The rotor of a scanning motor is a magnet with a short shaft at each end. One part must join the three in line. Datum: the magnet's middle, z along the axis; mm.

1. Magnet: diameter 4.98, from z −6 to 6. It is brittle and must not be drilled.
2. Each shaft has a head of the same diameter, which goes on for 1.5 beyond the magnet.
3. A fixed coil carrier surrounds the rotor, with a bore of 6.0 at its narrowest.
4. Bearings begin at z ±8.2 and must not be touched.
5. Torque: up to 0.007 N·m, reversing constantly. Low inertia matters.
6. The magnet's field must pass outward to the coil.
7. Assembly is with adhesive. The number needed is 2,000 a year.

A thin tube round all three pieces joins them without a hole in the magnet. It must not short-circuit the field, so it is stainless 303, which is close to non-magnetic and turns cleanly.

The 5.0 mm bore leaves 0.01 mm of glue all round. That alone does not keep the pieces in line: with 0.02 mm of play, a head 1.5 mm long can tip by 0.02 / 1.5 = 0.013 rad, or 0.8°. So the glue must set with the bearing journals of both shafts in one V-block. Outside it is 5.7 mm, which leaves 0.15 mm to the coil carrier. The wall is then 0.35 mm: light, and thin enough to keep the coil near the magnet.

It is 15 mm long, so it covers the magnet and both heads fully and ends 0.7 mm before each bearing. The glue on one head has π × 5 × 1.5 = 23.6 mm². At 2.5 mm radius the peak torque shears it at 7 / (2.5 × 23.6) = 0.12 MPa, a small load for a structural adhesive. Tumbling takes off the burrs.

CAD program (OpenSCAD, mm):

```openscad
// Galvo sleeve. Here z counts from the front face of the motor's housing;
// the magnet's middle, the brief's datum, lies at z = 12.8.

$fn = 96;

MAGNET_D = 5;
MAGNET_Z = 6.8;
MAGNET_L = 12;
SHAFT_HEAD = 1.5;
SLEEVE_D = 5.7;
SLEEVE_Z = [MAGNET_Z - SHAFT_HEAD, MAGNET_Z + MAGNET_L + SHAFT_HEAD];
eps = 0.01;

module barrel(d, z0, z1) {
    translate([0, 0, z0])
        cylinder(d = d, h = z1 - z0);
}

difference() {
    barrel(SLEEVE_D, SLEEVE_Z[0], SLEEVE_Z[1]);
    barrel(MAGNET_D, SLEEVE_Z[0] - eps, SLEEVE_Z[1] + eps);
}
```
